A spring balancer helps lift the arm of an industrial robot. Its housing holds three nested coil springs and swings on two pivots as the arm moves. x runs along the springs from the pivot axis, rearward; y is the pivot axis.

- Front: an end plate, 294 mm across, closes the housing at x = -285. It has a 261.8 mm spigot, 8 long, and twelve M8 screws on a 278 mm circle, the first at 15 degrees. The springs push it outward with up to 27 kN.
- Inside: springs and a moving plate, both 248 mm across; the plate comes back to x = 163, its nut and rod to x = 185 within 60 mm diameter.
- Rear: a 150 mm cover with four M6 on a 126 mm circle, at 45 degrees. With it off, a jack screw must reach the rod.
- Pivots: fixed 45 mm pins in bushes 52 mm outside and 22 long. The supporting walls are 328 mm apart.
- It weighs too much to lift by hand.
- 300 a year, painted, used indoors.

The springs' 27 kN leaves through the pivots, 13.5 kN each, so this is a pressure pot with two trunnions. Bosses, lugs and a closed end on one hollow body suit a sand casting. I choose ductile iron and cast it lying over a single core.

The body is 294 mm outside and 258 inside. That leaves 5 mm round the moving plate, so the bore can stay as cast. Only the mouth is machined, to 262 mm for the spigot. The 18 mm wall isn't there for the pull, which gives under 2 MPa. It puts the M8 threads mid-wall at the mouth.

The bosses reach y = ±160, 4 mm short of each supporting wall. Their bush seats are blind, with 9 mm of iron left behind, so grease and springs stay apart. Ten-millimetre fillets lead the load into the wall.

The rear wall has a 100 mm hole, which lets the nut move into it and the jack screw through. The lug on each side is a solid stub without an eye, so no hook or shackle may hang on it. The housing is lifted in two slings choked round its body, one near the mouth and one behind the lugs, which keep that one from sliding forward.

The part in CadQuery (millimetres):

```python
"""Balancer can."""

import math
import cadquery as cq


def ring(pcd, count, start=0.0, centre=(0, 0)):
    """Evenly spaced places on a pitch circle."""
    return [polar(pcd / 2, start + k * 360 / count, centre) for k in range(count)]


def polar(radius, angle, centre=(0, 0)):
    return centre[0] + radius * math.cos(math.radians(angle)), centre[1] + radius * math.sin(math.radians(angle))


O = (0, 0)
LEAD_IN = 0.5
THREAD_PITCH = {6: 1, 8: 1.25}
TAP_DRILL = {6: 5, 8: 6.8}
DRAFT = 1.5


class CAN:
    d = 294
    bore = 260
    front = -285
    rear = 188
    wall = 15
    boss = 160
    hole = 100


class CAN_LUG:
    x = (38, 72)
    z = (-132, -80)
    face = 128


class PIVOT:
    bush = 52
    bush_long = 22


class END_PLATE:
    spigot = 8


END_BOLTS = ring(278, 12, 15)


class CAN_COVER:
    d = 150


CAN_COVER_SCREWS = ring(126, 4, 45)

# Planes that look into the can from each of its faces
FRONT = cq.Plane((CAN.front, 0, 0), (0, 1, 0), (1, 0, 0))
REAR = cq.Plane((CAN.rear, 0, 0), (0, 1, 0), (-1, 0, 0))
SIDES = [cq.Plane((0, -side * CAN.boss, 0), (1, 0, 0), (0, side, 0)) for side in (1, -1)]


def turned(profile, corner):
    """Revolves a profile of (x, radius) corners about X, with its outer rear corner rounded."""
    face = cq.Sketch().polygon([*profile, profile[0]]).vertices(">Y exc <X").fillet(corner)
    return cq.Workplane("XY").placeSketch(face).revolve(360, (0, 0, 0), (1, 0, 0))


def sink(body, plane, places, profile):
    """Cuts a round hole of (radius, depth) corners at each place."""
    tool = cq.Workplane("XZ").polyline([(0, 0), *profile]).close().revolve(360, (0, 0, 0), (0, 1, 0)).val()
    return body.cut(cq.Workplane(plane).pushPoints(places).eachpoint(lambda at: tool.moved(at), True))


def bore(body, plane, d, depth, places=(O,), lead=LEAD_IN):
    """A flat-bottomed seat with a lead-in."""
    return sink(body, plane, places, [(d / 2 + lead, 0), (d / 2, lead), (d / 2, depth), (0, depth)])


def drill_point(d):
    return d / 2 * math.tan(math.radians(20))


def tap(body, plane, places, m, depth, drilled=None):
    """Tapped holes; the drill goes three pitches deeper, or as far as given."""
    r, drilled = TAP_DRILL[m] / 2, drilled or depth + 3 * THREAD_PITCH[m]
    return sink(body, plane, places, [(m / 2, 0), (m / 2, depth), (r, depth), (r, drilled), (0, drilled + drill_point(2 * r))])


def on_barrel(edge):
    """Whether an edge lies on the can's outer cylinder."""
    return all(abs(math.hypot(p.y, p.z) - CAN.d / 2) < 0.01 for p in edge.positions([0, 0.5, 1]))


def balancer_can_skin():
    barrel = turned(
        [
            (CAN.front, 0),
            (CAN.front, CAN.d / 2),
            (CAN.rear - 6, CAN.d / 2),
            (CAN.rear - 3, CAN_COVER.d / 2 + 3),
            (CAN.rear, CAN_COVER.d / 2 + 1),
            (CAN.rear, 0),
        ],
        26,
    )
    boss = (
        cq.Workplane("XY")
        .polyline([(0, CAN.boss), (40, CAN.boss), (46, CAN.boss - 24), (0, CAN.boss - 24)])
        .close()
        .revolve(360, (0, 0, 0), (0, 1, 0))
    )
    # solid lugs, which stop the rear lifting sling
    (x0, x1), (z0, z1) = CAN_LUG.x, CAN_LUG.z
    lug = (
        cq.Workplane(cq.Plane(((x0 + x1) / 2, 0, (z0 + z1) / 2), (1, 0, 0), (0, 1, 0)))
        .placeSketch(cq.Sketch().rect(x1 - x0, z1 - z0).vertices().fillet(16))
        .extrude(CAN_LUG.face, taper=DRAFT)
        .faces(">Y")
        .edges()
        .fillet(12)
    )
    skin = barrel
    for feature in (boss, lug):
        skin = skin.union(feature).union(feature.mirror("XZ"))
    # the roots of the bosses and lugs
    return (
        skin.edges(cq.selectors.BoxSelector((-50, -170, -140), (80, 170, 50), boundingbox=True))
        .filter(on_barrel)
        .fillet(10)
    )


def balancer_can_room():
    return turned(
        [
            (CAN.front, 0),
            (CAN.front, CAN.bore / 2 - 1),
            (CAN.rear - CAN.wall - 4, CAN.bore / 2 - 1),
            (CAN.rear - CAN.wall - 2, CAN.hole / 2),
            (CAN.rear, CAN.hole / 2),
            (CAN.rear, 0),
        ],
        12,
    )


can = balancer_can_skin().cut(balancer_can_room())
can = bore(can, FRONT, CAN.bore + 2, END_PLATE.spigot + 1)
can = tap(can, FRONT, END_BOLTS, 8, 24)
can = tap(can, REAR, CAN_COVER_SCREWS, 6, 11, 13)
for plane in SIDES:
    can = bore(can, plane, PIVOT.bush, PIVOT.bush_long)

result = can
```
